Along each flank of a driverless forklift runs a contact bumper that must sense a person's leg after a few millimetres and then yield at least 20 mm more. It mounts on a vertical steel rail 66 mm high and 885 mm long, centred 75 mm above an indoor concrete floor, with M6 threads at mid-height 45, 110, 260, 415, 570, 725 and 810 mm from its rear corner, where the rail turns 45° and the next bumper begins. The rail's front 26 mm stay free for the tape switch's lead. The bumper may stand out 80 mm and must stay 30 mm off the floor. It houses a contact tape switch of 14 × 5 × 850 mm in its upper half and an aluminium clamp strip of 20 × 3 mm under the screw heads, and 200 are needed a year for left and right together.

A soft hollow section that is the same all along suits extruded EPDM, which needs only a cheap die and is then sawn and drilled. The section is a D, 70 mm high and 70 deep, with 6 mm walls and a 7 mm back.

A web 38 mm from the back carries the tape. A rib under the crown stands 2 mm off it, so a light touch trips the switch. Behind the web 25 mm stay free even over the screw heads, which gives the overtravel. There are two ribs, 16 mm above and below the middle, so the tape can lie in the upper half on either side of the truck.

The rear end is mitred at 22.5°, half of the rail's turn. Seven 6.6 mm holes pierce the back, and 14 mm holes through crown and web let the screws and key in. They pass the tape by 2 mm.

CAD program (build123d, mm):

```python
"""Side bumper. z runs forward along the rail, whose rear corner is at z = -1085; x = 0 is the rail's mid-height and y = 0 its outer face."""

import math
from build123d import *

CLEAR = {3: 3.4, 4: 4.5, 5: 5.5, 6: 6.6, 8: 9, 10: 11, 12: 13.5, 16: 17.5}
RAIL_Y = -1160
RAIL_CUT = 75
BUMPER_D = 70
BUMPER_BACK = 7
BUMPER_FRONT = -226
BUMPER_WEB = (38, 43)
TAPE = (14, 5)
SIDE_HOLES = (-275, -360, -515, -670, -825, -975, -1040)


def sin(degrees):
    return math.sin(math.radians(degrees))


def cos(degrees):
    return math.cos(math.radians(degrees))


def tan(degrees):
    return math.tan(math.radians(degrees))


def facing(point, way):
    """A place whose z points along way."""
    return Plane(origin=point, z_dir=way).location


def outline(*corners):
    """A closed profile through corners (x, y), or (x, y, radius) where they are rounded."""
    runs = []
    for before, corner, after in zip(corners[-1:] + corners[:-1], corners, corners[1:] + corners[:1]):
        point, radius = Vector(*corner[:2]), sum(corner[2:])
        back, on = (Vector(*before[:2]) - point).normalized(), (Vector(*after[:2]) - point).normalized()
        half = back.get_angle(on) / 2
        crown = point + (back + on).normalized() * radius * (1 / sin(half) - 1) if radius else point
        runs.append([point + back * radius / tan(half), crown, point + on * radius / tan(half)] if radius else [point])
    with BuildSketch() as profile:
        with BuildLine():
            for run, following in zip(runs, runs[1:] + runs[:1]):
                if len(run) == 3:
                    ThreePointArc(*run)
                if (following[0] - run[-1]).length > 1e-6:
                    Line(run[-1], following[0])
        make_face()
    return profile.sketch


def oblong(x0, x1, y0, y1, radius=0):
    return outline((x0, y0, radius), (x1, y0, radius), (x1, y1, radius), (x0, y1, radius))


def drill(d, depth, places):
    """Holes that go depth into the work from each place, against its z."""
    with Locations(*places):
        Cylinder(d / 2, depth, align=(Align.CENTER, Align.CENTER, Align.MAX), mode=Mode.SUBTRACT)


def bumper_section():
    """A hollow D; x is up on the truck's right and down on its left, and y points away from the rail. A rib of the crown meets the tape after 2 mm; the room behind the web is overtravel."""
    r, wall = BUMPER_D / 2, 6
    with BuildSketch() as section:
        add(outline((-r, 0, 6), (r, 0, 6), (r, BUMPER_D, r), (-r, BUMPER_D, r)))
        add(outline((wall - r, BUMPER_BACK, 4), (r - wall, BUMPER_BACK, 4), (r - wall, BUMPER_D - wall, r - wall), (wall - r, BUMPER_D - wall, r - wall)), mode=Mode.SUBTRACT)
        add(oblong(3 - r, r - 3, *BUMPER_WEB))
        with Locations((-TAPE_RISE, 0), (TAPE_RISE, 0)):
            add(oblong(-3, 3, BUMPER_WEB[1] + TAPE[1] + 2, BUMPER_D - 8))
        fillet(section.vertices().filter_by(lambda corner: corner.Y > BUMPER_WEB[0] - 1 and 1 < abs(corner.X) < r - 1), 1.5)
    return section.sketch


def bumper(z0, z1, mitres, holes):
    """A length of the profile along z, with screw holes in its back and key holes in its crown."""
    with BuildPart() as run:
        extrude(Plane.XY.offset(z0 - BUMPER_D) * bumper_section(), amount=z1 - z0 + 2 * BUMPER_D)
        split(bisect_by=Plane(origin=(0, 0, z0), z_dir=(0, sin(mitres[0]), cos(mitres[0]))))
        split(bisect_by=Plane(origin=(0, 0, z1), z_dir=(0, sin(mitres[1]), -cos(mitres[1]))))
        drill(CLEAR[6], BUMPER_D, [facing((0, BUMPER_D, z), (0, 1, 0)) for z in holes])
        drill(KEY_HOLE, BUMPER_D - BUMPER_WEB[0] + 1, [facing((0, BUMPER_D, z), (0, 1, 0)) for z in holes])
    return run.part


BUMPER_GAP = 2
MITRE = 22.5
TAPE_RISE = 16
KEY_HOLE = 14
SIDE_RUN = (RAIL_Y + RAIL_CUT + BUMPER_GAP, BUMPER_FRONT)

result = bumper(*SIDE_RUN, (MITRE, 0), SIDE_HOLES)
```
